- Top half of a bench heater's case; 1,500 a year. Datum: case centre on the bench, y back, z up, mm.
- Base: seam at z 25.5, dipping 3 over the middle 112 of the back, 275 × 201; its lip stands 3.5 up, 1.55 inside the outline. 3.5 mm screws come from below at (−118, −68, 55), (118, −62, 65), (±118, 74, 83).
- Block at 120 °C, 146 × 95, centre (−44.5, 1), top z 82: lifts out upward, never touches.
- Rubber flange round it, 165 × 114, top at z 70 in the middle, rising 2.5° rearward: press it 0.75.
- Controls face 45° up from y −99.5, z 45.5. Positions across and up the slope: display (−36.5, 17.5), view 61 × 15, screws 75 × 31, seats 7 deep; key board (69.5, 36), keys 23 × 29, screws 42 × 52, seats 9.5 deep; M12 switch (103, 21.5), flats 11.
- Upright encoder at (82, 30): 7 mm bush, shoulder z 87, 2 mm peg 7.5 to the right.
- Mains inlet through the rear seam: 27 wide, top z 38, at x 93.
- Splashes; presses of 6 N.

Sloped, level and sealing faces in one skin call for a moulding: flame-retardant PC-ABS, 3 mm walls, parted at the seam.

- The deck follows the flange's 2.5 degree rise, so spills run forward. Its opening leaves 2 mm round the block, and a bead 1.5 mm wide beneath it presses the rubber evenly.
- The panel has a recess 0.85 mm deep for a film that covers keys and display.
- Eight posts behind the panel have seats parallel to the slope but upright backs, so they leave the core. Their 1.7 mm pilots lie at 45 degrees to the pull and are drilled in a jig afterwards. That costs an operation but saves slanted cores.
- A level collar with a cup 12 mm deep holds the encoder. A counterbore of 11 × 1.15 mm under its floor squeezes a 1.5 mm O-ring.
- The four case bosses are 7 mm across, cored for the screws.

The model, in build123d:

```python
"""Upper shell."""

from functools import cache
from math import cos, radians, sin, tan
from build123d import *

WIDTH, DEPTH, WALL, EDGE_R, DRAFT = 275, 201, 3, 7, 3
SEAM_Z = 25.5
CREASE_Z = 45.5
BACK_Z = 49
FLANK_R, FLANK_Z = 380, 18  # the crowned sides, and the height of their axis
SLOPE, PEAK_R, RIDGE_R, BACK_R = 45, 12, 8, 85
SCOOP_Y, SCOOP_Z, SCOOP_R = 28.5, 88.5, 93
DECK_Z, DECK_RISE, DECK_R = 70.5, 2.5, 8
BANK_Y, BANK_ANGLE, BANK_R = 54, 60, 14
STEP_X, STEP_R = 36, 1.5
SEAM_GAP, DIP, DIP_L = 0.8, 3, 112
SKIRT = 1.35
LIP_H = 3.5
CASE_SCREWS = [(-118, -68, 55), (118, -62, 65), (-118, 74, 83), (118, 74, 83)]  # x, y and where tower meets boss
BOSS_D = 7
LEAN = tan(radians(DRAFT))
CREASE_Y = -DEPTH / 2 + (CREASE_Z - SEAM_Z) * LEAN
DECK_Y = CREASE_Y + (DECK_Z - CREASE_Z) / tan(radians(SLOPE))
PANEL = Plane((0, CREASE_Y, CREASE_Z), (1, 0, 0), (0, -sin(radians(SLOPE)), cos(radians(SLOPE))))
DECK = Plane((0, DECK_Y, DECK_Z), (1, 0, 0), (0, -sin(radians(DECK_RISE)), cos(radians(DECK_RISE))))
OVERLAY = [(-123.5, 7, 6), (123.5, 7, 6), (114.5, 72, 6), (44.5, 72, 6), (44.5, 27.5, 3.5), (-121.5, 27.5, 6)]  # with corner radii
FILM = 0.254
RECESS = 0.85
KEYPAD_AT, KEY_PITCH = (69.5, 36), (23, 29)
KEY_R = 2.5
KEY_H = 0.8
KEY_HOLE = 14
KEY_SWITCH_H = 9.5
KEY_GAP = 0.25
WINDOW_AT, WINDOW, WINDOW_R = (-36.5, 17.5), (61, 15), 2.5
LCD_HOLES = (75, 31)
LCD_SEAT = 7
SWITCH_AT = (103, 21.5)
SWITCH_HOLE = 12.4
SWITCH_FLATS = 11  # they key the bush in the shell
CONTROL_HOLES = (42, 52)
POST, PILOT_D, PILOT_L = 4.4, 1.7, 5.5
CONTROL_DEPTH = RECESS - FILM - KEY_H + KEY_GAP + KEY_SWITCH_H
DIAL_AT, COLLAR_D, COLLAR_Z, COLLAR_DRAFT = (82, 30), 67, 102, 5
CUP_D = 38.6
CUP_DEPTH = 12
BUSH_D = 7
PEG_OUT, PEG_H = 7.5, 1.5  # its peg stands in a blind hole
GLAND = (11, 1.15)
ENCODER_Z = COLLAR_Z - CUP_DEPTH - WALL
BLOCK_AT = (-44.5, 1)
BLOCK = (146, 95)
BLOCK_R = 2
BLOCK_GAP = 2
BEAD_OUT = 7
BEAD_W = 1.5
BEAD_H = 1.5
BEAD_Z = DECK_Z - WALL - BEAD_H + (BLOCK_AT[1] - DECK_Y) * tan(radians(DECK_RISE))
INLET_X = 93
INLET_Z = 22.5
INLET_BODY, INLET_PLAY, INLET_ROOM = (27, 31, 16), 0.25, 20  # cut-out 27.5 x 31.5
UP, DOWN = (Align.CENTER, Align.CENTER, Align.MIN), (Align.CENTER, Align.CENTER, Align.MAX)


def grid(pitch, at=(0, 0)):
    """The four corners of a rectangle."""
    return [(at[0] + i * pitch[0] / 2, at[1] + j * pitch[1] / 2) for j in (1, -1) for i in (-1, 1)]


def panel(at, depth=0):
    return PANEL.location * Pos(*at, -depth)


KEYS = grid(KEY_PITCH, KEYPAD_AT)  # plus, start, minus, stop
PANEL_SCREWS = [(at, LCD_SEAT) for at in grid(LCD_HOLES, WINDOW_AT)] + [(at, CONTROL_DEPTH) for at in grid(CONTROL_HOLES, KEYPAD_AT)]


def side_view(inset, deck):
    """The console's section through the shoulder, or through the deck."""
    low, high = SEAM_Z - 8, COLLAR_Z + 20
    back = lambda z: Vector(DEPTH / 2 - (z - SEAM_Z) * LEAN - inset, z)
    front = lambda z: Vector(-back(z).X, z)
    crease = front(CREASE_Z - inset * tan(radians(SLOPE / 2)) / (1 - LEAN))
    with BuildSketch() as view:
        near = lambda point: view.vertices().sort_by_distance(point)[0]
        with BuildLine():
            bow = JernArc(back(BACK_Z), (-LEAN, 1), BACK_R - inset, 50)
            Polyline(back(BACK_Z), back(low), front(low), crease, crease + Vector(1 / tan(radians(SLOPE)), 1) * (high - CREASE_Z), bow @ 1)
        make_face()
        with Locations((SCOOP_Y, SCOOP_Z + SCOOP_R)):
            Circle(SCOOP_R + inset, mode=Mode.SUBTRACT)
        ridge, peak = view.vertices().sort_by(Axis.Y)[-2:]
        fillet(near(peak), PEAK_R - inset)
        fillet(near(ridge), RIDGE_R - inset)
        if deck:
            level = lambda y: Vector(y, DECK_Z - inset + (y - DECK_Y) * tan(radians(DECK_RISE)))
            foot = level(BANK_Y + inset * tan(radians(BANK_ANGLE / 2)))
            bank = lambda z: foot + Vector(1 / tan(radians(BANK_ANGLE)), 1) * (z - foot.Y)
            Polygon(level(-DEPTH), foot, bank(high), (-DEPTH, high), align=None, mode=Mode.SUBTRACT)
            fillet(near(foot), BANK_R + inset)
            fillet(near(level(DECK_Y)), DECK_R - inset)
            fillet(near(bank(ridge.Y - 5)), DECK_R - inset)
    return view.sketch


def console_side(inset, side):
    """The deck (-1) or the shoulder (1), with its crowned flank."""
    with BuildPart() as half:
        extrude(Plane.YZ * side_view(inset, side < 0), WIDTH, both=True)
        with Locations(Plane((side * (WIDTH / 2 - FLANK_R), 0, FLANK_Z), (0, 0, 1), (0, 1, 0))):
            Cylinder(FLANK_R - inset, 2 * DEPTH, mode=Mode.INTERSECT)
        split(bisect_by=Plane((STEP_X + (inset if side > 0 else 3 * WALL), 0, DECK_Z), z_dir=(side, 0, -side * LEAN)))
        fillet(half.faces().sort_by(Axis((0, 0, 0), (side, 0, 0)))[-1].edges().sort_by(Axis.Z)[1:], EDGE_R - inset)
        if side > 0 and not inset:
            fillet(half.faces().sort_by(Axis.X)[0].edges().sort_by(Axis.Z)[1:], STEP_R)
    return half.part


@cache
def console(inset):
    """The solid upper case with its collar, inset from the outside."""
    with BuildPart() as body:
        add(console_side(inset, -1) + console_side(inset, 1))
        with BuildSketch(Plane.XY.offset(COLLAR_Z - inset)), Locations(DIAL_AT):
            Circle(COLLAR_D / 2 - inset)
        extrude(amount=-20, taper=-COLLAR_DRAFT)
        if not inset:
            collar = body.faces().filter_by(GeomType.CONE).sort_by(SortBy.AREA)[-1]
            fillet(collar.edges().filter_by(GeomType.LINE, reverse=True), 1)
        with BuildSketch(Plane.XY.offset(COLLAR_Z)), Locations(DIAL_AT):
            Circle(CUP_D / 2 + 0.15 + inset)
        extrude(amount=-CUP_DEPTH - inset, taper=1, mode=Mode.SUBTRACT)
    return body.part


def under_seam(gap):
    """All that lies below the seam, which dips in the middle of the back."""
    with BuildPart() as below:
        with Locations((0, 0, SEAM_Z + gap)):
            Box(2 * WIDTH, 2 * DEPTH, 100, align=DOWN)
        with BuildSketch(Plane.XZ.offset(-DEPTH)), Locations((0, SEAM_Z + gap)):
            Polygon((-DIP_L / 2, 0), (1.5 * DIP - DIP_L / 2, -DIP), (DIP_L / 2 - 1.5 * DIP, -DIP), (DIP_L / 2, 0), align=None)
        extrude(amount=DEPTH / 2 + 10, mode=Mode.SUBTRACT)
    return below.part


def lip(inset):
    with BuildPart() as plug:
        with BuildSketch(Plane.XY.offset(SEAM_Z - DIP)):
            RectangleRounded(WIDTH - 2 * inset, DEPTH - 2 * inset, EDGE_R - inset)
        extrude(amount=DIP + LIP_H, taper=1)
    return plug.part


def inlet_notch(way, grow=0):
    """The cut-out for the inlet's body, drafted toward the seam from above (1) or below (-1)."""
    wide, high = (size + 2 * (INLET_PLAY + grow) for size in INLET_BODY[:2])
    with BuildPart() as notch:
        with BuildSketch(Plane.XY.offset(INLET_Z + way * high / 2)), Locations((INLET_X, DEPTH / 2)):
            Rectangle(wide, 2 * (INLET_ROOM + grow))
        extrude(amount=-way * high, taper=-1)
    return notch.part


def round_block(out, mode=Mode.ADD):
    """Sketches the block's outline, grown by out."""
    return RectangleRounded(BLOCK[0] + 2 * out, BLOCK[1] + 2 * out, BLOCK_R + max(out, 0), mode=mode)


def bead():
    with BuildPart() as ring:
        for out, taper, mode in (BEAD_OUT + BEAD_W, -0.6, Mode.ADD), (BEAD_OUT, 0.6, Mode.SUBTRACT):
            with BuildSketch(Plane.XY.offset(BEAD_Z - 3)), Locations(BLOCK_AT):
                round_block(out)
            extrude(amount=15, taper=taper, mode=mode)
        split(bisect_by=Plane((*BLOCK_AT, BEAD_Z), z_dir=DECK.z_dir))
    return ring.part


def overlay_outline():
    with BuildSketch() as outline:
        Polygon(*(corner[:2] for corner in OVERLAY), align=None)
        for x, y, radius in OVERLAY:
            fillet(outline.vertices().sort_by_distance((x, y, 0))[0], radius)
    return outline.sketch


def flatted(d, across):
    with BuildSketch() as section:
        Circle(d / 2)
        Rectangle(across, d + 1, mode=Mode.INTERSECT)
    return section.sketch


def panel_post(at, depth):
    """A post behind the panel, with a slanted seat and an upright back, so that it leaves the core."""
    seat = Plane(panel(at, depth))
    with BuildPart() as post:
        with BuildSketch(Plane.XY.offset(seat.origin.Z - POST)), Locations((at[0], seat.from_local_coords((0, POST / 2)).Y)):
            Rectangle(POST, 3 * depth, align=(Align.CENTER, Align.MAX))
        extrude(amount=3 * depth, taper=-0.6)
        with Locations(seat), Locations((0, -POST / 2)):
            Box(2 * POST, 3 * depth, depth, align=(Align.CENTER, Align.MIN, Align.MIN), mode=Mode.INTERSECT)
    return post.part


def revolved(*outline):
    """A round body from its half section, as (radius, z)."""
    with BuildPart() as body:
        with BuildSketch(Plane.XZ):
            Polygon(*outline, align=None)
        revolve(axis=Axis.Z)
    return body.part


def point_of(d):
    """The length of a 118 degree drill's point."""
    return d / 2 / tan(radians(59))


drilled = True

with BuildPart() as bosses:
    for x, y, z in CASE_SCREWS:
        with BuildSketch(Plane.XY.offset(z)), Locations((x, y)):
            Circle(BOSS_D / 2)
        extrude(amount=30, taper=-0.7)
        with BuildSketch(Plane.XY.offset(z)), Locations((x, y)):
            Circle(1.45)
        extrude(amount=30, taper=0.55, mode=Mode.SUBTRACT)
    for at, depth in PANEL_SCREWS:
        add(panel_post(at, depth))
    add(bead())
    add(console(WALL / 2), mode=Mode.INTERSECT)
with BuildPart() as shell:
    add(console(0))
    add([console(WALL), under_seam(SEAM_GAP), lip(SKIRT), inlet_notch(1)], mode=Mode.SUBTRACT)
    add(bosses.part)
    if drilled:
        with Locations([panel(at, depth) for at, depth in PANEL_SCREWS]):
            add(revolved((0, 0), (PILOT_D / 2, 0), (PILOT_D / 2, PILOT_L), (0, PILOT_L + point_of(PILOT_D))), mode=Mode.SUBTRACT)
    with BuildSketch(Plane.XY.offset(DECK_Z - 2 * WALL)), Locations(BLOCK_AT):
        RectangleRounded(BLOCK[0] + 2 * BLOCK_GAP, BLOCK[1] + 2 * BLOCK_GAP, BLOCK_R + 1)
    extrude(amount=20, taper=-1, mode=Mode.SUBTRACT)
    with BuildSketch(PANEL.offset(-RECESS)):
        add(overlay_outline())
        offset(amount=0.3)
    extrude(amount=RECESS, taper=-50, mode=Mode.SUBTRACT)
    with BuildSketch(PANEL):
        with Locations(KEYS):
            RectangleRounded(KEY_HOLE, KEY_HOLE, KEY_R + KEY_H)
        with Locations(WINDOW_AT):
            RectangleRounded(*WINDOW, WINDOW_R)
        with Locations(SWITCH_AT):
            add(flatted(SWITCH_HOLE, SWITCH_FLATS + 0.2))
    extrude(amount=-WALL, mode=Mode.SUBTRACT)
    with Locations((*DIAL_AT, ENCODER_Z)):
        Cylinder(BUSH_D / 2 + 0.1, WALL, align=UP, mode=Mode.SUBTRACT)
        Cylinder(GLAND[0] / 2, GLAND[1], align=UP, mode=Mode.SUBTRACT)
        with Locations((PEG_OUT, 0)):
            Cylinder(1.1, PEG_H + 0.2, align=UP, mode=Mode.SUBTRACT)

result = shell.part
```
